- Joins the left sloping panel of a drone's tail to the metal spigot that plugs into its boom.
- Datum: centre of the mouth, y aft along the spigot.
- Spigot: 20 mm in diameter, 28 mm deep in this part, bonded. The boom tube ahead is 25 mm across.
- Panel: rises inboard at 44°, its trailing edge leaning aft by 6° and meeting the axis at y 166. Chord about 141 mm, 15 mm thick, skins 0.9 mm. The skins end 20 mm from the axis along the trailing edge.
- Panel spar: an 8 mm tube, 99.8 mm ahead of the trailing edge, reaching 18 mm past the skins.
- Three thin servo leads run from spigot to panel.
- Load: 45 N of air load from the panel.
- Outdoors, −10 to 45 °C; light and smooth; 200 a year.

A round socket meets a wing section at two angles, and the inside must be hollow for leads. That shape would need a costly mould with cores, so at 200 a year I print it in ASA, standing on its mouth with supports, then paint it.

The body starts at 25 mm, as wide as the boom tube, and runs 170 mm aft to a slim end. The spigot's bore is 20.2 mm and 28.2 mm deep, with 2.4 mm of wall and about 1,760 mm² of bond. Behind it an 18 mm bore gives the leads room to turn into the panel.

The stub of the panel has walls of 1.35 mm. A lip reaches 10 mm into the skins and is glued there, so the outside stays flush.

The lip alone would leave bending to thin plastic. A web across the stub therefore holds the spar's end in an 8.25 mm bore, and the carbon tube brings the panel's load to within 13 mm of the axis. It ends 39 mm behind the spigot, and the printed body carries the load over that length.

The part in CadQuery (millimetres):

```python
"""Left tail foot.

The origin is the knee, at the top of the panel's trailing edge; x points left, y aft and z up.
The centre of the mouth is at (295, -209, -284.5).
"""

import math
import cadquery as cq

GLUE = 0.1
SEAM = 0.085  # half the bond line between two half shells
THIN_PLY = 2
PRINT_WALL = 1.35
SKIN = 0.9
BOOM_X = 390
BOOM_Z = 263
TUBE_D = 25
TUBE_TO = 1146
THREAD_LENGTH = 12
NECK_D = 20
NECK_LENGTH = 13
COLLAR = (24.4, 3)
SHANK = 28
FOOT_Y, FOOT_LENGTH = TUBE_TO + THREAD_LENGTH + COLLAR[1] + NECK_LENGTH, 170
KNEE = cq.Vector(95, 1383, 547.5)  # trailing edge, where the flat top turns down
TAIL_SWEEP = 6
TOP_CHORD = 155
FOOT_CHORD = 141
TAIL_TAPER = 0.034
TAIL_SLOPE_REAR = 0.1
TAIL_SLOPE = math.degrees(math.atan2(KNEE.z - BOOM_Z, BOOM_X - KNEE.x))
TAIL_RUN = math.hypot(KNEE.z - BOOM_Z, BOOM_X - KNEE.x)
SLOPE = cq.Location((0, 0, 0), (0, 1, 0), TAIL_SLOPE)
PANEL = SLOPE * cq.Location((0, 0, 0), (0, 0, 1), -TAIL_SWEEP)  # x runs down the trailing edge
PANEL_TO = 392
SPIGOT = 10
TAIL_WEB_Y = -94.7
TAIL_SPAR, TAIL_SPAR_FROM = (8, 6, 390), 20  # a carbon tube from knee to foot
TAIL_SPAR_Y = TAIL_WEB_Y - THIN_PLY / 2 - GLUE - TAIL_SPAR[0] / 2


def tan(degrees):
    return math.tan(math.radians(degrees))


def half_foil(cage, grow, rear=0.0):
    """Five Bezier points (y, z) from the nose, and the end of the straight that follows them, grown outward."""
    points = [cq.Vector(*p) for p in (*cage, (0, 0))]
    normals = [cq.Vector(a.y - b.y, b.x - a.x).normalized() for a, b in zip(points, points[1:])]
    mitres = [(a + b) * (1 / (1 + a.dot(b))) for a, b in zip(normals[:1] + normals, normals)]
    moved = [(p.x + grow * m.x, p.y + grow * m.y + SEAM) for p, m in zip(points, mitres)]
    return [*moved, (rear, SEAM + (grow - rear * normals[-1].x) / normals[-1].y)]


def tail_foil(chord, grow, rear=0.0):
    """Symmetric, 15 thick at every chord."""
    return half_foil([(-chord, 0), (-chord, 3.4), (-0.87 * chord, 7.6), *((y, -y * TAIL_SLOPE_REAR) for y in (-74, -52))], grow, rear)


def panel_chord(x):
    return TOP_CHORD - TAIL_TAPER * x


def tail_section(chord, grow, rear, place):
    foil = tail_foil(chord, grow, rear)
    upper = [(foil[0][0], 0), *foil[1:]]
    lower = [(y, -z) for y, z in upper]
    outline = (
        cq.Workplane("YZ")
        .bezier(upper[:5])
        .lineTo(*upper[5])
        .lineTo(*lower[5])
        .lineTo(*lower[4])
        .bezier(lower[4::-1])
        .wire()
    )
    return outline.val().moved(place)


def panel_section(x, grow, rear=0.0):
    """Across the left tail panel, from the knee's origin."""
    return tail_section(panel_chord(x), grow, rear, PANEL * cq.Location((x, 0, 0)))


def loft(*sections):
    return cq.Workplane(obj=cq.Solid.makeLoft(list(sections), True))


def panel_spigot(x, way):
    """The lip that is bonded into the skins from x on, and the way through it."""
    return [loft(*[panel_section(at, grow, rear) for at in (x - way * back, x + way * reach)])
            for grow, rear, back, reach in ((-0.12, -48.5, 0.6, SPIGOT), (-0.12 - PRINT_WALL, -50, 3, SPIGOT + 1))]


def spar_socket():
    """The web across knee and foot that takes the tail spar's ends, and its bore."""
    d, _, length = TAIL_SPAR
    middle = PANEL * cq.Location((TAIL_SPAR_FROM + (length - 1) / 2, TAIL_SPAR_Y, 0))
    start = PANEL * cq.Location((TAIL_SPAR_FROM - 0.3, TAIL_SPAR_Y, 0), (0, 1, 0), 90)
    web = cq.Workplane(cq.Plane(middle)).box(length + 5, d + 4, 20)
    bore = cq.Workplane(cq.Plane(start)).circle((d + 0.25) / 2).extrude(length + 0.6)
    return web, bore


def stub(grow, rear, wall):
    """The root of the sloping panel, down to the boom's axis."""
    place = SLOPE * cq.Location((TAIL_RUN - wall, -TAIL_RUN * tan(TAIL_SWEEP), 0))
    return loft(panel_section(PANEL_TO + 0.15 + wall, grow, rear), tail_section(FOOT_CHORD, grow, rear, place))


def make_tail_foot():
    """The socket on the coupling, with the root of the sloping panel."""
    mouth = (BOOM_X - KNEE.x, FOOT_Y - KNEE.y, BOOM_Z - KNEE.z)
    r = TUBE_D / 2
    body = (
        cq.Workplane("XY", origin=mouth)
        .moveTo(0, 0)
        .lineTo(r - 0.5, 0)
        .lineTo(r, 0.5)
        .lineTo(r, 80)
        .tangentArcPoint((2, FOOT_LENGTH), relative=False)
        .lineTo(0, FOOT_LENGTH)
        .close()
        .revolve(360, (0, 0, 0), (0, 1, 0))
    )
    bore = (
        cq.Workplane("XY", origin=mouth)
        .polyline([(0, -1), (NECK_D / 2 + GLUE, -1), (NECK_D / 2 + GLUE, SHANK + 0.2), (9, SHANK + 0.2), (9, 100), (1.5, 118), (0, 119.5)])
        .close()
        .revolve(360, (0, 0, 0), (0, 1, 0))
    )
    lip, way_through = panel_spigot(PANEL_TO + 0.15, -1)
    socket, spar = spar_socket()
    return (
        stub(SKIN, 0, 0)
        .union(body)
        .union(lip)
        .cut(stub(SKIN - PRINT_WALL, -24, PRINT_WALL).cut(socket))
        .cut(way_through.cut(socket))
        .cut(bore)
        .cut(spar)
    )


result = make_tail_foot()
```
